This part carries the tail motor on the end of a helicopter's boom. Datum: where the two axes cross at right angles.

The motor is a can 11.96 mm in diameter and 29 mm long, lying crosswise, its front face 9 mm to the left. It goes in from the right and must come out again when its brushes are worn. The propeller's hub begins 11 mm to the left. Thrust, 0.55 N at most, pulls the motor leftward, and torque is 6 mN m. The motor sheds about 3.4 W of heat in hover.

The boom is a carbon tube, 5 mm outside and 3.6 mm inside, ending 12 mm forward of the datum. Two 0.9 mm wires run from the motor's right end into it, through a silicone sleeve, 2.8 mm outside and 2 mm inside, that guards them round the corner.

Weight here upsets the balance, so spare every gram. Yearly need: 20,000.

A plastic clamp would be lighter, but 3.4 W in a small can would soften it and the grip would creep. I die-cast it in aluminium, which spreads the heat and allows thin walls.

The ring is 8 mm wide with a 1.4 mm wall, reamed to 12 mm so that the can slides in. A finger 1.2 mm thick reaches round to the motor's front face. It locates the motor, takes the thrust, and leaves 0.8 mm to the propeller's hub. An M2 set screw in a boss at the back holds the can, so that the motor can be taken out again.

The sleeve is 7.6 mm outside and takes 7.5 mm of boom in a 5.05 mm bore, with room for glue. The bore stops at a shoulder 12 mm from the motor's axis. Behind it, a 2.8 mm hole from the right takes the silicone sleeve and leads the wires into the tube.

Ring and sleeve are finished in one jig, since cast holes taper and the propeller must stand square to the boom.

The part in FreeCAD (millimetres):

```python
"""Tail mount. The motor's ring lies about Y; the sleeve for the boom points to +X."""

import math
import FreeCAD as App
import Part
from FreeCAD import Vector

LEAD_IN = 0.3
M2 = 2
BOOM_X = -14
BOOM_L = 305
TAIL_X = -331
TAIL_MOTOR_D = 11.96
TAIL_MOTOR_Y = (-20, 9)
RING_D, RING_W, SLEEVE_D, SLEEVE_L, SLEEVE_WIRE_X, SLEEVE_WIRE_D = 14.8, 8, 7.6, 19.5, 9.4, 2.8
RING_BORE, SLEEVE_BORE = 12, 5.05              # reamed for the motor's can, drilled for the boom and its glue
RING_CORE, SLEEVE_CORE = (11.6, 10.7), (4.6, 3.6)  # as cast, at the mouth and at the far end
FINGER_T, FINGER_W, FINGER_LIP = 1.2, 3, 4.6   # the motor's face stops against a finger behind the ring
RING_BOSS_D, RING_SCREW_L = 5, 3               # a set screw holds the motor, which is changed when its brushes are worn
tan = lambda a: math.tan(math.radians(a))


def outline(points):
    """A closed polygon."""
    return Part.Face(Part.makePolygon([Vector(*p) for p in [*points, points[0]]]))


def both_sides(points):
    return [*points, *((x, -y) for x, y in reversed(points))]


def rod(a, b, d, end_d=None):
    """A cylinder or cone from a to b."""
    a, b = Vector(a), Vector(b)
    axis = b - a
    if end_d:
        return Part.makeCone(d / 2, end_d / 2, axis.Length, a, axis)
    return Part.makeCylinder(d / 2, axis.Length, a, axis)


def lead_in(mouth, into, d, size=LEAD_IN):
    """The chamfer at the mouth of a hole."""
    return rod(mouth, Vector(mouth) + Vector(into) * size, d + 2 * size, d)


def drilled(d, depth):
    """A blind hole along Z that ends in the drill's point."""
    r = d / 2
    profile = outline([(0, 0, -2), (r, 0, -2), (r, 0, depth), (0, 0, depth + r / tan(59))])
    return profile.revolve(Vector(0, 0, 0), Vector(0, 0, 1), 360)


SLEEVE_FLOOR = BOOM_X - BOOM_L - TAIL_X
RING_BOSS_X = -TAIL_MOTOR_D / 2 - RING_SCREW_L


def ring_cores():
    """The cast holes that open to the right: the ring's, and the wires' way into the sleeve."""
    w = RING_W / 2
    return [rod((0, -w, 0), (0, w, 0), *RING_CORE), rod((SLEEVE_WIRE_X, 0, 0), (SLEEVE_WIRE_X, -5, 0), SLEEVE_WIRE_D, SLEEVE_WIRE_D + 0.5)]


def sleeve_core():
    mouth, floor = (d / 2 for d in SLEEVE_CORE)
    profile = outline([(SLEEVE_WIRE_X - 1, 0), (SLEEVE_WIRE_X - 1, 1.5), (SLEEVE_FLOOR, floor), (SLEEVE_L, mouth), (SLEEVE_L, 0)])
    return profile.revolve(Vector(0, 0, 0), Vector(1, 0, 0), 360)


def tail_mount_casting():
    r, core, w = RING_D / 2, RING_CORE[0] / 2, RING_W / 2
    sleeve = rod((5, 0, 0), (SLEEVE_L, 0, 0), SLEEVE_D)
    boss = rod((-5, 0, 0), (RING_BOSS_X, 0, 0), RING_BOSS_D + 0.4, RING_BOSS_D)
    ring = outline(both_sides([(0, w), (core, w), (r, w - 0.1)])).revolve(Vector(0, 0, 0), Vector(0, 1, 0), 360)
    back, inner, face = 0.1 - r, 0.1 + FINGER_T - r, TAIL_MOTOR_Y[1]
    finger = outline([(inner, face), (-FINGER_LIP, face), (-FINGER_LIP, face + FINGER_T), (back - 0.2, face + FINGER_T), (back - 1, 0), (inner, 0)])
    finger = finger.translated(Vector(0, 0, -FINGER_W / 2)).extrude(Vector(0, 0, FINGER_W))
    mount = ring.multiFuse([sleeve, boss, finger]).removeSplitter()
    for hole in [*ring_cores(), sleeve_core()]:
        mount = mount.cut(hole)
    return mount


boom_hole = App.Placement(Vector(SLEEVE_L, 0, 0), App.Rotation(Vector(0, 1, 0), -90))

mount = tail_mount_casting()
for hole in [
    rod((0, -(RING_W + 1) / 2, 0), (0, (RING_W + 1) / 2, 0), RING_BORE),
    drilled(SLEEVE_BORE, SLEEVE_L - SLEEVE_FLOOR).transformed(boom_hole.toMatrix()),
    lead_in((0, -RING_W / 2, 0), (0, 1, 0), RING_BORE),
    lead_in((SLEEVE_L, 0, 0), (-1, 0, 0), SLEEVE_BORE),
    rod((RING_BOSS_X, 0, 0), (0, 0, 0), M2),
]:
    mount = mount.cut(hole)

result = mount.removeSplitter()
Part.show(result)
```
